Drips can reach a circuit board in the tail of a cargo drone, and its upward-facing plugs must stay dry. Design the cover, 60 a year.

Datum: the centre of the board's top face. The board is 116 x 86 mm. On the ground the drone stands nose up by 16°, so the board's front long edge is the higher one. The foremost plugs are centred 7 mm behind that edge. Four spacers stand on it at (±44, ±22) mm, 26 mm high, with M3 threads in their tops. Plugs and thin leads fill the space between, and the leads leave on all sides. Five of them come down from above the board: four from the rear arms and one from the stop switch.

Room: the tail's walls are 72 mm either side of the centre at the narrow end. A flight controller begins 61 mm aft. A metal arm carrier passes 41 mm above the board, and a few leads run in the gap under it.

The cover carries nothing but itself. It must not short a plug that works loose.

Drips fall from above and leads leave on all sides, so a flat roof keeps the drips off and side walls would be in the way. The roof doesn't stop water that runs along the five leads from above. Nor does it stop drips that land on a lead ahead of the board: on the ground a level lead slopes down aft to its plug. Each of the five, and each other lead that comes in over the front edge, needs a drip loop. The loop hangs below the board's top face just outside the board's edge, and the lead climbs from there under the roof to its plug. The roof is a 2 mm ASA sheet, which doesn't conduct, cut by laser in one operation.

The plate is 124 x 98 mm. It overhangs the board by 4 mm at the ends and 6 mm along the sides. On the ground drips slant aft by 26 x tan 16° = 7.5 mm between cover and board, so they can wet the board's front 1.5 mm. The foremost plugs are centred 7 mm in, so every plug up to 11 mm deep is covered. It still leaves 10 mm to the tail's walls and 12 mm to the flight controller.

Its top lies 28 mm above the board, which leaves 13 mm under the arm carrier for leads and screw heads. Four 3.4 mm holes match the spacers. The corners are rounded to 6 mm, so they don't chafe the leads beside them.

The part in FreeCAD (millimetres):

```python
"""Board cover. The origin is the centre of its underside, 26 mm above the board's top face; y points aft."""

import FreeCAD as App
import Part
from FreeCAD import Vector

CLEAR = {3: 3.4, 4: 4.5, 5: 5.5, 6: 6.6}  # ISO 273 medium clearance holes
COVER = (124, 98, 2)
ESC_BOLT = (44, 22)
ESC_BOLTS = [(sx * ESC_BOLT[0], sy * ESC_BOLT[1]) for sx in (-1, 1) for sy in (-1, 1)]


def holes(points, d):
    return [Part.makeCylinder(d / 2, COVER[2] + 2, Vector(x, y, -1)) for x, y in points]


plate = Part.makeBox(*COVER, Vector(-COVER[0] / 2, -COVER[1] / 2, 0))
corners = [e for e in plate.Edges if e.BoundBox.ZLength > COVER[2] / 2]
plate = plate.makeFillet(6, corners)

result = plate.cut(holes(ESC_BOLTS, CLEAR[3]))
Part.show(result)
```
